A short toothed belt in a robot's wrist joins two pulleys whose centres are fixed, 63 mm apart. Something has to carry its idler and set its tension.

The datum is the axis of the first pulley, with x toward the second. Heights are above the floor of the belt housing.

- Belt: 189 mm long, 9 mm wide, its middle at 6.2 mm height. The path must adjust from 188 to 190.5 mm.
- Pulleys: 20 teeth of 3 mm pitch on each. The belt's back lies 0.9 mm outside its pitch line.
- Idler: two ball bearings of 15 × 24 × 5 mm, side by side, pressing on the belt's back.
- Fixing: one M4 thread at x 34, y 13 mm, 9 mm deep, in a round recess of 31 mm diameter centred on it.
- A flat cover lies at 12.5 mm height.
- Belt force on the idler: up to 100 N.
- The setting is made from the open side, with the belt running in place.
- 800 a year.

With one thread and no room for a slide, the bearing seat itself has to move the idler. It is a turned C45 disc with its screw hole 2.5 mm off centre. Half a turn takes the belt's path from 187.6 to 190.9 mm, which covers the range asked for. The bearings then sweep 14.5 mm from the screw, inside the recess of 15.5 mm radius.

The seat is 15 mm in diameter and 10 mm high, for both bearings. Below it, a ring of 17.6 mm lifts them by 1.2 mm. That centres them on the belt, and the ring touches only their inner races.

The screw head is sunk 4.2 mm, so the top is flat at 11.2 mm, 1.3 mm under the cover. Two 2.5 mm holes take a pin spanner, which holds the setting while the screw is tightened. The belt tries to turn the disc with 100 N × 2.5 mm = 0.25 N m. An M4 screw at 4 kN resists with about 1.7 N m under its head alone.

CAD program (CadQuery, mm):

```python
"""Idler eccentric. The axis of its bearing seat is x = y = 0, and the floor of the belt housing is z = 44."""

import cadquery as cq

POINT = 0.18  # the drill's cone, in diameters
EDGE = 0.3
WRIST_BELT_AT = 50.2
IDLER_THROW = 2.5
BELT_FLOOR = 44
TOP = WRIST_BELT_AT + 5
FLANGE_TOP = WRIST_BELT_AT - 5
SPANNER_HOLES = [(-3, 3.5), (-3, -3.5)]
SPANNER_D = 2.5
SPANNER_DEPTH = 4

flange = (
    cq.Workplane("XY", origin=(0, 0, BELT_FLOOR))
    .circle(17.6 / 2)
    .extrude(FLANGE_TOP - BELT_FLOOR)
    .edges("%CIRCLE")
    .chamfer(EDGE)
)
bearing_seat = (
    cq.Workplane("XY", origin=(0, 0, FLANGE_TOP))
    .circle(15 / 2)
    .extrude(TOP - FLANGE_TOP)
    .faces(">Z")
    .edges()
    .chamfer(EDGE)
)

part = (
    flange.union(bearing_seat)
    .faces(">Z")
    .workplane(origin=(0, 0, TOP))
    .pushPoints([(IDLER_THROW, 0)])
    .cboreHole(4.2, 7.5, 4.2)
)

drill = (
    cq.Workplane("XZ")
    .polyline([
        (0, 1),
        (SPANNER_D / 2, 1),
        (SPANNER_D / 2, -SPANNER_DEPTH),
        (0, -SPANNER_DEPTH - POINT * SPANNER_D),
    ])
    .close()
    .revolve(360, (0, 0), (0, 1))
)
for x, y in SPANNER_HOLES:
    part = part.cut(drill.translate((x, y, TOP)))

result = part
```
